Water from a pool robot's propeller passes from a duct into an outlet in the hood. Duct and hood are mounted separately, so the gap between them varies. This part closes it.

From the propeller's axis, in mm:
- Duct face: flat plate, 92 wide × 66 high, corners of 8 radius
- In the plate: four open screw holes of 6.9 diameter, 29 to either side and 16.5 above and below; the collar's edge runs over two of them at the front outlet and all four at the rear
- Its water opening: a circle of 27.5 radius, cut off flat at 26 on one side and 17 on the other
- Facing it, 2.5 away: the outlet's collar, a rounded trapezoid with an edge 2 wide, which lies wholly within the plate and outside the opening
- The collar is pushed on from outside and held at the bottom only by light snaps, so the push back must be small
- Pressure about 2 kPa; chlorinated water
- Two per robot, 100,000 a year; it must stay put while the outlet is fitted

Only 2 kPa has to be held, but over an uneven gap and with little force. That suits soft closed-cell foam, which doesn't soak up water or let it through.

I take 4 mm sheet. In the 2.5 mm gap it gives by 1.5 mm, so it still touches if the collar stands up to that much too far out. Only the collar's 2 mm edge sinks in, which keeps the push on the snaps low. Over the plate's screw holes the foam has no backing and presses less. Soft foam squeezed by over a third pushes back with some 20 kPa, so even a quarter of that would hold the 2 kPa. The foam covers the screws, so they are driven home first.

The outline copies the duct's plate, 92 × 66 mm with 8 mm corners, so the edges show an assembler where it belongs. They don't show which way up: after half a turn the outline still fits, but the foam covers 9 mm of the opening and the collar's edge lies over the hole. So the hole must be matched to the opening as well. The foam is stuck to the plate and can't slide when the outlet arrives. The hole copies the water opening, flat sides included, and no foam hangs into the stream.

The shape is flat with one thickness, so a single die cuts it from sheet.

The part in OpenSCAD (millimetres):

```openscad
// Duct gasket.

$fn = 192;

GASKET_T = 4;
DUCT_D = 56;
DUCT_PLATE = [92, 66];
PLATE_R = 8;

eps = 0.01;

module rounded_rectangle(size, r) {
    offset(r = r)
        square([size[0] - 2 * r, size[1] - 2 * r], center = true);
}

// The duct's water opening. It is off centre, since the same duct serves a low outlet
// at the robot's front and, turned over, a high one at its rear.
module way_out() {
    intersection() {
        circle(r = DUCT_D / 2 - 0.5);
        translate([0, -4.5])
            square([80, 43], center = true);
    }
}

// closed-cell foam, stuck to the duct's plate; it takes up the scatter between duct and outlet
module gasket() {
    difference() {
        linear_extrude(height = GASKET_T)
            rounded_rectangle(DUCT_PLATE, PLATE_R);
        translate([0, 0, -eps])
            linear_extrude(height = GASKET_T + 2 * eps)
                way_out();
    }
}

gasket();
```
